- A small gearmotor screws into a housing by its own M10 x 0.5 outside thread. This part locks it there, turned so that its lead points the right way.
- Thread: 7.5 mm long, of which 5 mm is in the housing. The part must sit on the rest and bear on the housing's flat end, which is 12 mm wide.
- Behind the thread the motor is 10 mm in diameter.
- A fixed plate runs past 6.7 mm from the motor's axis. The part must clear it whichever way it is turned.
- Torque to hold: about 90 N mm at peak, in both directions.
- It is tightened with a thin open spanner while the motor is held by hand.
- Sweat may reach it. 1,000 a year.

Only 2.5 mm of thread is left behind the housing, so this has to be a thin ring: 2 mm, which catches four turns at 0.5 mm pitch and leaves 0.5 mm of thread free. That is enough, because it only has to clamp against 90 N mm.

A flat ring of that thickness is a sheet part. 304 stainless sheet is stocked at 1.5 and 2 mm with nothing between, and 1.5 mm would catch only three turns. I cut the outline by laser from this sheet, tap M10 x 0.5 in a jig so that the thread stands square to the face, then tumble and passivate it. Turning from bar would waste most of the bar.

The outside is 13 mm, which leaves 1.5 mm of wall and clears the plate by 0.2 mm. Two flats, 12 mm apart, take the spanner and match the housing's width. The wall there is 1 mm. A hexagon 12 mm across its flats would measure 13.9 mm over the corners and hit the plate.

CAD program (CadQuery, mm):

```python
"""Motor nut."""

import cadquery as cq

MOTOR_D = 10
MOTOR_NUT = (13, 12, 2)  # outside, flats, length (of stock sheet): it locks the motor when its lead points the right way

d, flats, length = MOTOR_NUT
result = (
    cq.Workplane("XY")
    .circle(d / 2)
    .circle(MOTOR_D / 2)
    .extrude(length)
    .intersect(cq.Workplane("XY").rect(flats, d + 1).extrude(length))
)
```
